Between a loudspeaker cup and the perforated back of a clock's housing lies a gap of 1.7 mm, through which sound would leak into the housing and reach the microphone. Close it. The cup ends in a ring-shaped face, 34 mm inside and 40.2 mm outside, bowed sideways to a radius of 150 mm; the housing's inside runs parallel to it within 0.15 mm, and its sound holes lie within a circle of 30.8 mm. In assembly the housing is lowered over the fixed cup, so it slides across this part along the whole of its height. The clock sells 30,000 a year.

A gap between two mouldings varies, so the seal is soft foam, 2.5 mm thick and squeezed to 1.7. That is 0.8 mm, about a third: enough to follow both faces with little push on the housing's back.

The ring is 40 mm outside and 34 mm inside. It covers the cup's face and stays 1.6 mm clear of the outermost sound holes.

Sliding is the real danger, since bare foam would drag and roll off its seat. One side is therefore stuck to the cup, and the other carries a smooth film on which the housing slips. The bow is only 20² / (2 x 150) = 1.3 mm deep at the ring's edge, so the seal is die-cut flat from sheet and bent as it is laid on.

The model, in CadQuery:

```python
"""Outlet seal. A foam ring stuck on the cup's bowed nose; the shell slides down over its film face and squeezes it by a third"""

import math
import cadquery as cq

BACK_R = 150  # the bow of the shell's back, which the speaker cup's nose follows
SPEAKER_D = 40
SPEAKER_RIM = 3
CUP_FLANGE = 46
GASKET_T = 2.5

back = cq.Workplane("XZ", origin=(0, 0, -BACK_R)).circle(BACK_R).extrude(CUP_FLANGE, both=True)

bowed = cq.Workplane("XY").workplane(offset=-GASKET_T)
for r in (SPEAKER_D / 2, SPEAKER_D / 2 - SPEAKER_RIM):
    bowed = bowed.ellipse(BACK_R * math.sin(r / (BACK_R + GASKET_T / 2)), r)
bowed = bowed.extrude(2 * GASKET_T).intersect(back)

seal = bowed.faces("%CYLINDER").val().thicken(GASKET_T)

result = cq.Workplane(obj=seal)
```
